A robot backs onto a dock whose sprung contacts, 8 mm across, pass 30 A at 24 V into two of these strips, one above the other with their middles 44 mm apart. Each lies in a flat seat of 151.8 × 24.8 mm in the plastic shell, with holes for two M5 studs 50 mm to either side of its middle, one of which takes the lead. The contacts may land 50 mm to the side and 5 mm high or low, several times a day, in damp air with traces of cleaner; 2,000 strips are needed a year.

Docking error sets the size. The contact needs 8 + 2 × 50 = 108 mm of length and 8 + 2 × 5 = 18 mm of height. A strip of 147 × 21 mm gives both with some to spare and leaves 23 mm between the two poles.

Copper carries the current with hardly any heat: about 0.1 m over 42 mm² is 0.00004 ohm, so 30 A makes 0.04 W. Bare copper would tarnish in damp air and raise the contact's resistance, so the strip is tumbled and plated with 8 µm of nickel.

It is laser cut from 2 mm sheet, with 4 mm corners. The studs are brazed to its back, so the face has no screw heads for a contact to catch on. The shell behind supports it against the springs.

The part in build123d (millimetres):

```python
"""Charging strip."""

import math
from build123d import *

STRIP = (147, 21, 2)
CUT = Mode.SUBTRACT


def outline(points):
    """A face through corners (u, v) or (u, v, radius)."""
    face = Face(Wire.make_polygon([p[:2] for p in points]))
    for u, v, radius in (p for p in points if len(p) > 2):
        face = face.fillet_2d(radius, [min(face.vertices(), key=lambda c: math.hypot(c.X - u, c.Y - v))])
    return face if face.normal_at().Z > 0 else -face


def rounded(width, height, radius, u=0, v=0):
    return outline([(u + a * width / 2, v + b * height / 2, radius) for a, b in ((-1, -1), (1, -1), (1, 1), (-1, 1))])


face = rounded(*STRIP[:2], 4)
low = 0
high = STRIP[2]
holes = ()
windows = ()
plane = Plane.XY

with BuildPart() as piece:
    with BuildSketch(plane.offset(low)):
        add(face)
        for u, v, d in holes:
            with Locations((u, v)):
                Circle(d / 2, mode=CUT)
        if windows:
            add(list(windows), mode=CUT)
    extrude(amount=high - low)

result = piece.part
```
